The closed end of a grab's hydraulic cylinder joins the barrel (100 mm bore, 120 outside, starting 92 mm from the hanging pin's axis) to a 74 mm round eye centred on that axis. Two 30 mm port stubs stand on its outboard side, 67 mm from the pin's axis and 60 mm apart, with their inner ends 34 mm from the barrel's axis; one must feed the piston side, the other is blind, and left and right cylinders swap them. It passes 157 kN of push and 110 kN of pull at 200 bar, a 30 mm rod end with a 2 mm chamfer lands on its inner face at full opening, and 80 are made a year.

Everything joins here by welding, so the cap is S355, turned and then milled for the side features. The body is 120 across and 60 long. A 26 mm spigot, 99.9 in diameter, centres the barrel, and a weld bevel runs round the joint.

A saddle of 74 mm, 5 deep, seats the eye, so the push goes through metal contact and the weld carries only the pull.

Both stub seats get the same oil way: a 10 mm drilling inwards that meets a 12 mm one from the spigot's face. The blind stub shuts its own, so one cap serves either hand.

Those axial holes lie 30 mm off centre, which leaves solid metal where the rod lands. The rod's chamfered end touches on 26 mm, so 110 kN gives about 207 MPa, within the steel's yield.

The model, in CadQuery:

```python
"""Barrel cap. Both stub seats are drilled to the piston side, so one cap serves either hand: the blind pipe stub shuts the rear one.
The rod's end lands on the spigot's face when the grab is open.
The origin lies on the barrel's axis, 32 from the hanging pin's axis; Z runs toward the rod, X outboard and Y along the pin."""

import cadquery as cq

EDGE = 1                              # lead-in chamfer of bores, spigots and bushes
WELD_GAP = 0.5
BORE = 100
BARREL_D = 120
SPIGOT_PLAY = 0.1
BARREL_BEVEL = (8, 5)                 # weld bevel, deep and long; the bead that fills it is not drawn
TOP_EYE_D = 74
CAP_AT = 32
BARREL_AT = 92
CAP_L, CAP_SPIGOT_L, CAP_CHAMFER = BARREL_AT - CAP_AT, 26, 10
OIL_D = 10
STUB_D = 30
STUB_AT = 67
STUB_SPACING = 60
STUB_SEAT = 34
STUB_SEAT_D = STUB_D + WELD_GAP


face, level = CAP_L + CAP_SPIGOT_L, STUB_AT - CAP_AT
barrel_r, spigot_r = BARREL_D / 2, (BORE - SPIGOT_PLAY) / 2
deep, long = BARREL_BEVEL

cap = (
    cq.Workplane("XZ")
    .polyline([
        (0, 0),
        (barrel_r - CAP_CHAMFER, 0),
        (barrel_r, CAP_CHAMFER),
        (barrel_r, CAP_L - long),
        (barrel_r - deep, CAP_L),
        (spigot_r, CAP_L),
        (spigot_r, face - EDGE),
        (spigot_r - EDGE, face),
        (0, face),
    ])
    .close()
    .revolve(360, (0, 0), (0, 1))
)

# saddle for the eye
saddle = (
    cq.Workplane("XZ", origin=(0, 0, -CAP_AT))
    .circle(TOP_EYE_D / 2)
    .extrude(BARREL_D / 2, both=True)
)

stubs = [(-STUB_SPACING / 2, 0), (STUB_SPACING / 2, 0)]
seats = (
    cq.Workplane("YZ", origin=(STUB_SEAT, 0, level))
    .pushPoints(stubs)
    .circle(STUB_SEAT_D / 2)
    .extrude(BARREL_D / 2)
)
cross_drillings = (
    cq.Workplane("YZ", origin=(0, 0, level))
    .pushPoints(stubs)
    .circle(OIL_D / 2)
    .extrude(STUB_SEAT)
)
face_drillings = (
    cq.Workplane("XY", origin=(0, 0, face))
    .pushPoints([(0, y) for y, _ in stubs])
    .circle((OIL_D + 2) / 2)
    .extrude(-(face - level + OIL_D / 2 + 1))
)

result = cap.cut(saddle).cut(seats).cut(cross_drillings).cut(face_drillings)
```
